Two of these hold the lower end of the screw actuator that leans an animatronic figure's trunk. We need two a year.

They stand on a level steel plate, 6 mm thick, whose top is the datum. The actuator turns on a 10 mm pin, 26 mm above that face. Its end boss is 24.4 mm wide and 20 mm across, and needs 25 mm between the two parts. The pin has a head on one side and a clip on the other.

The actuator pushes and pulls with up to 1,500 N, shared by the pair, and always within 3 degrees of upright. It swings only those few degrees as the trunk moves. The place is dry, inside the pelvis.

Each piece takes 750 N, nearly straight up or down, into a flat plate. A small upright of 5 mm S235 does it, laser-cut and welded on in a jig that keeps both holes in line.

The head is an 11 mm radius round the pin. Beside the hole it leaves 22 - 10.2 = 11.8 mm of width, or 59 mm², so the pull makes 13 MPa. The pin bears on 10 × 5 mm with 15 MPa. Strength is no issue; the thickness gives the pin a decent width to bear on and the weld enough to bite.

From the head the sides spread to a foot 36 mm long, so that the small sideways part of the load doesn't rock the weld. The hole is 10.2 mm, which lets the pin go through both pieces in spite of a little weld distortion. The lugs are zinc plated with their frame.

CAD program (FreeCAD, mm):

```python
"""Waist lug, drawn lying on its side: the top of the steel plate that it stands on is y = 0, and y is up."""

import math
import FreeCAD as App
import Part
from FreeCAD import Vector

LEG_CHEEK = 5
LEG_PIN = 10
LUG_PLAY = 0.2
WAIST_TAIL = (-18, 1002)
BASE_Z = 970
BASE_T = 6


def polar(r, angle):
    return Vector(r * math.cos(math.radians(angle)), r * math.sin(math.radians(angle)), 0)


def make_waist_lug():
    high = WAIST_TAIL[1] - BASE_Z - BASE_T
    eye, eye_r = Vector(0, high, 0), 11
    left, right, foot_r = Vector(-14, 0, 0), Vector(14, 0, 0), 4

    # Direction from each centre to where the right flank touches its circle
    out = math.degrees(math.atan2(high, -right.x) - math.acos((foot_r - eye_r) / math.hypot(right.x, high)))

    right_end = right + polar(foot_r, 0)
    right_top = right + polar(foot_r, out)
    eye_right = eye + polar(eye_r, out)
    eye_left = eye + polar(eye_r, 180 - out)
    left_top = left + polar(foot_r, 180 - out)
    left_end = left + polar(foot_r, 180)

    outline = Part.Wire([
        Part.LineSegment(left_end, right_end).toShape(),
        Part.Arc(right_end, right + polar(foot_r, out / 2), right_top).toShape(),
        Part.LineSegment(right_top, eye_right).toShape(),
        Part.Arc(eye_right, eye + polar(eye_r, 90), eye_left).toShape(),
        Part.LineSegment(eye_left, left_top).toShape(),
        Part.Arc(left_top, left + polar(foot_r, 180 - out / 2), left_end).toShape(),
    ])
    lug = Part.Face(outline).extrude(Vector(0, 0, LEG_CHEEK))
    hole = Part.makeCylinder((LEG_PIN + LUG_PLAY) / 2, LEG_CHEEK + 2, eye - Vector(0, 0, 1))
    return lug.cut(hole)


result = make_waist_lug()
Part.show(result)
```
